- Holds a loudspeaker against the inside of a toy robot's head, without buzzing.
- Datum: centre of the speaker's flat back.
- Speaker: 36 mm in diameter, 8 g. Its back is a flat 18 mm disc. The front rests in a seat in the shell.
- Two 4.6 mm bosses, 23.5 mm left and right of the centre, take 2.2 mm screws. Their tops stand 1.4 mm behind the speaker's back.
- A self-adhesive foam pad, 13 mm in diameter and 2 mm thick, goes between clamp and speaker.
- The speaker's terminals lie 8 to 10.5 mm to one side and 7.5 to 10.5 mm below the centre. They must stay free for soldered leads.
- Load: a fall on the face throws the speaker back at 140 times gravity, about 11 N.
- 100,000 needed each year.

This is a beam on two screws, loaded in the middle. A flat bar 8 mm wide and 2 mm thick spans the 47 mm between the bosses. It widens to a 14 mm disc in the centre, which backs the whole pad.

The weakest section is where the bar meets the disc, 17.8 mm from a screw. With 5.5 N at each end it sees 5.5 x 17.8 / 5.3 = 18 MPa, less than half of what ABS bears.

Screwed flat on the bosses, the clamp leaves 1.4 mm for the 2 mm pad. The foam is squeezed by 30%, which takes up tolerances and keeps the speaker from rattling.

The bar stays within 4 mm of the centre line and the disc within 7 mm of the centre, so the terminals are free. Both faces are flat and the outline is symmetric, so it fits any way round. One injection mould makes it ready for use, holes included.

The model, in build123d:

```python
"""Speaker clamp. Origin in the middle of the face that lies on the bosses, 1.4 mm behind the speaker's back; z points away from the speaker."""

from collections import namedtuple
from build123d import *

Screw = namedtuple("Screw", "d length pilot clear boss well")
SMALL_SCREW = Screw(2.2, 6.5, 1.75, 2.5, 4.6, 5.0)
SPEAKER_SCREWS = [(-23.5, 17.5), (23.5, 17.5)]

with BuildPart() as clamp:
    with BuildSketch():
        SlotCenterToCenter(2 * SPEAKER_SCREWS[1][0], 8)
        Circle(7)
        with Locations(*((x, 0) for x, _ in SPEAKER_SCREWS)):
            Circle(SMALL_SCREW.clear / 2, mode=Mode.SUBTRACT)
    extrude(amount=2)

result = clamp.part
```
